Dusty air passes through a port in an upright plastic wall between a robot vacuum's brush tunnel and its removable bin. The joint on each face of the wall needs a seal, the same part on both: 300,000 a year.

From the port's centre:
- Port: 100 × 16 mm, corner radius 2 mm.
- Bin side: a bead lies 0.9 to 2.1 mm outside the port's edge. The bin is slid home by hand and taken out every few days.
- Tunnel side: a flat rim, 2.2 to 2.4 mm wide, stays screwed in place. Its opening is as large as the port but sits 0.2 mm higher.
- The bead stops 1.36 mm from the wall on average. The rim and the wall lean apart with their moulding draft, so the rim stops 1.26 mm from it at the bottom and 1.67 mm at the top.
- Other openings in the wall begin 53.6 mm to either side, from 7 to 19 mm above the centre.
- Suction: up to 2,100 Pa.
- The bin's latch should feel no more than about 3 N from this joint.

A low closing force decides the material. Very soft microcellular polyurethane foam, 2 mm thick, is squeezed by a third to 1.36 mm and then presses with about 10 kPa. That is nearly five times the suction, so it stays shut. Under the bead, about 238 mm long and 1.2 mm wide, it pushes back with 238 × 1.2 × 0.01 = 2.9 N. The top of the tunnel's rim squeezes the foam by only 0.33 mm instead of 0.64 mm. Taken in proportion, that leaves 10 × 0.33 / 0.64 = 5.2 kPa, still about 2.5 times the suction.

The frame is 107 by 24 mm. It is 4 mm wide above and below the port, but only 3.5 mm at the ends, since the next openings begin 53.6 mm out. The bead lands fully on it, and so does the rim, but for 0.2 mm along its lower inside edge.

Die cutting from self-adhesive sheet makes outline and window at one stroke. The adhesive holds it on the wall, so the bin can come and go without dragging it off.

CAD program (CadQuery, mm):

```python
"""Inlet gasket. One lies on each face of the bin bay's wall. Drawn in x and height above the floor; the port's centre is at (0, 30)."""

import cadquery as cq

THROAT_HALF = 50
THROAT_Z = (22, 38)
GASKET_T = 2


def oblong(x0, x1, y0, y1, r, height):
    return (
        cq.Workplane("XY", origin=((x0 + x1) / 2, (y0 + y1) / 2, 0))
        .rect(x1 - x0, y1 - y0)
        .extrude(height)
        .edges("|Z")
        .fillet(r)
    )


inlet = oblong(-THROAT_HALF, THROAT_HALF, THROAT_Z[0], THROAT_Z[1], 2, GASKET_T)

result = oblong(
    -THROAT_HALF - 3.5, THROAT_HALF + 3.5, THROAT_Z[0] - 4, THROAT_Z[1] + 4, 3, GASKET_T
).cut(inlet)
```
